A pair of angular contact bearings sits in an aluminium bracket and stands 4 mm out of its rear face. This part clamps the outer rings with 10 kN, by four M5 screws on 40 x 30 mm, centred on the bearing's axis.

The outer ring is 35 mm outside and 30 mm inside at its face. The inner ring and a 20 mm collar turn within it and must not be touched. Pairs may be up to 0.5 mm under width, and the fitter has no shims.

The bracket's rear face reaches 25 mm above the axis and 54 mm to each side. A bumper 13 mm high and 30 mm wide lies centred below, its top 15.5 mm under the axis, and starts 10 mm behind the bracket. We need 600 a year.

The clamp must land on the ring and nowhere else. A recess of 35 mm, 3 mm deep, takes the ring, which stands 4 mm out. So a 1 mm gap stays open to the bracket, and a pair 0.5 mm under width is still clamped fully. The recess also centres the part. Its 26 mm passage clears the collar by 3 mm all round.

The plate is 50 x 44 x 8 mm and stays below the bracket's top edge. With 5 kN on each pair of screws and about 9.7 mm between them and the ring's reaction, the section through the bore sees roughly 5,000 x 9.7 / 118 = 410 MPa. That would bend structural steel, so it is quenched and tempered 42CrMo4.

The outline is flat, so a laser cuts it from plate. Recess and screw holes are then machined in one set-up, to keep them in line.

The model, in FreeCAD:

```python
"""Bearing retainer. Its face toward the bracket is z = 0."""

import FreeCAD as App
import Part
from FreeCAD import Vector

M5 = 5
CLEARANCE = {M5: 5.5}
MOUTH = 0.3  # chamfer at the mouth of the recess
BRACKET_L = 96
POCKET_REAR = 75
THRUST_D, THRUST_WIDTH = 35, 11
BEARING_SHOULDER_T, PASSAGE_D = 3, 26  # the bracket's shoulder and the retainer touch the outer rings only
BEARING_X = POCKET_REAR + BEARING_SHOULDER_T
BEARING_PROUD = BEARING_X + 2 * THRUST_WIDTH - BRACKET_L  # pilots the retainer
RETAINER_W, RETAINER_H, RETAINER_T, RETAINER_R = 50, 44, 8, 4  # it stays below the bracket's upper edge
RETAINER_GAP = 1  # stays open: the retainer bears on the outer ring alone, and clamps a pair that is up to 0.5 under width
RETAINER_RECESS = BEARING_PROUD - RETAINER_GAP
RETAINER_SCREWS = (40, 30)


retainer = Part.makeBox(RETAINER_W, RETAINER_H, RETAINER_T, Vector(-RETAINER_W / 2, -RETAINER_H / 2, 0))
corners = [e for e in retainer.Edges if e.BoundBox.ZLength > RETAINER_T / 2]
retainer = retainer.makeFillet(RETAINER_R, corners)

for x in (-RETAINER_SCREWS[0] / 2, RETAINER_SCREWS[0] / 2):
    for y in (-RETAINER_SCREWS[1] / 2, RETAINER_SCREWS[1] / 2):
        retainer = retainer.cut(Part.makeCylinder(CLEARANCE[M5] / 2, RETAINER_T, Vector(x, y, 0)))

retainer = retainer.cut(Part.makeCylinder(THRUST_D / 2, RETAINER_RECESS))
retainer = retainer.cut(Part.makeCone(THRUST_D / 2 + MOUTH, THRUST_D / 2, MOUTH))
retainer = retainer.cut(Part.makeCylinder(PASSAGE_D / 2, RETAINER_T))

result = retainer.removeSplitter()
Part.show(result)
```
